This strut stiffens the corner of a light swinging arm in a tabletop game, where a forward link leaves a flat upright at 79°.

- Corner: the line where the link's underside meets the upright's front face.
- Foot: the strut's outer face meets the upright 14 mm from the corner. It leans 24° from square to the upright, toward the link.
- Head: it ends under the link, about 22 mm from the corner.
- The upright is 18 mm wide. The link is two strips, each 10 mm wide, with an 11 mm gap between them and 31 mm over both.
- A small glue block fills the corner itself, 6 mm along the upright and 5 mm out from it; keep clear.
- A 10 N knock near the link's tip, 88 mm out, presses the strut with about 75 N.
- Tape is wound over the joint, so stay inside the link's width.
- Number needed: one, for indoor use.

The strut works in compression along its length, so a thin flat piece of beech will do, sawn from 2 mm strip.

The given foot and lean fix the outer face at 24 mm long. The ends are bevelled to lie flat on their neighbours: 24° from square at the foot, and 55° at the head, where the link comes in at a shallow angle. Square ends would touch on one edge only and leave the glue to fill a wedge.

The width is the free choice. At 24 mm the strut stands across the whole 18 mm upright and reaches 6.5 mm under each strip of the link, so both are held. It stays 3.5 mm inside the link on each side, which lets the tape go round.

At the head only the 2 × 6.5 mm under the strips carries load, 13 × 2 = 26 mm². At 75 N that is 2.9 MPa, far below what beech takes, and at this short length it won't buckle.

The model, in OpenSCAD:

```openscad
// Elbow brace. It lies on its outer face: x runs from foot to head, z toward the corner, and the origin is the middle of the foot's outer edge.

$fn = 96;

narrow_thick = 2;
elbow_height = 61;
link_droop = 11;
brace_width = 24;
brace_foot = 47;
brace_angle = 24;
brace_length = (elbow_height - brace_foot) * cos(link_droop) / sin(brace_angle + link_droop);
brace_bevels = [brace_angle, 90 - brace_angle - link_droop];

foot = narrow_thick * tan(brace_bevels[0]);
head = narrow_thick * tan(brace_bevels[1]);

module brace() {
    rotate([90, 0, 0])
        linear_extrude(height = brace_width, center = true)
            polygon([
                [0, 0],
                [brace_length, 0],
                [brace_length - head, narrow_thick],
                [foot, narrow_thick]
            ]);
}

brace();
```
